A camera looks out through a glass window, with a ring of infrared LEDs round its lens. Light reflected inside the glass would fog the night picture. Something must screen the lens from the LEDs, between camera and window.

All sizes are about the lens axis:
- The lens opening is 36 mm across and must stay free.
- The LEDs begin at 50.8 mm diameter.
- The window lies 6 mm in front of the camera's face, give or take what gaskets and rubber mounts allow.
- The glass is bonded in and shouldn't be pressed hard.
- The window comes away with the pod's front when that is opened.

One per robot, 60 a year.

The screen must touch both faces although their distance varies, so it is soft: a ring of black closed-cell foam. It is 8 mm thick when free and is squeezed to 6 mm, so it still seals if the gap opens by a millimetre, and pushes only lightly on the glass.

The room between lens and LEDs sets the ring. A 40 mm bore stands 2 mm clear of the lens opening all round. The outside is 50 mm, 0.4 mm short of the LEDs. That leaves a wall 5 mm wide, enough to stand upright under the squeeze and to take glue on the camera's face. It stays there when the front is opened.

A plain ring has no right way round, and a laser cuts it from sheet.

The part in FreeCAD (millimetres):

```python
"""Lens collar."""

import FreeCAD as App
import Part
from FreeCAD import Vector

LENS_COLLAR = (40, 50, 8)


def make_lens_collar():
    return make_ring(*LENS_COLLAR)


def make_ring(bore_d, outside, length):
    """A plain ring about the z axis, from z = 0 up."""
    return Part.makeCylinder(outside / 2, length).cut(Part.makeCylinder(bore_d / 2, length))


result = make_lens_collar()
Part.show(result)
```
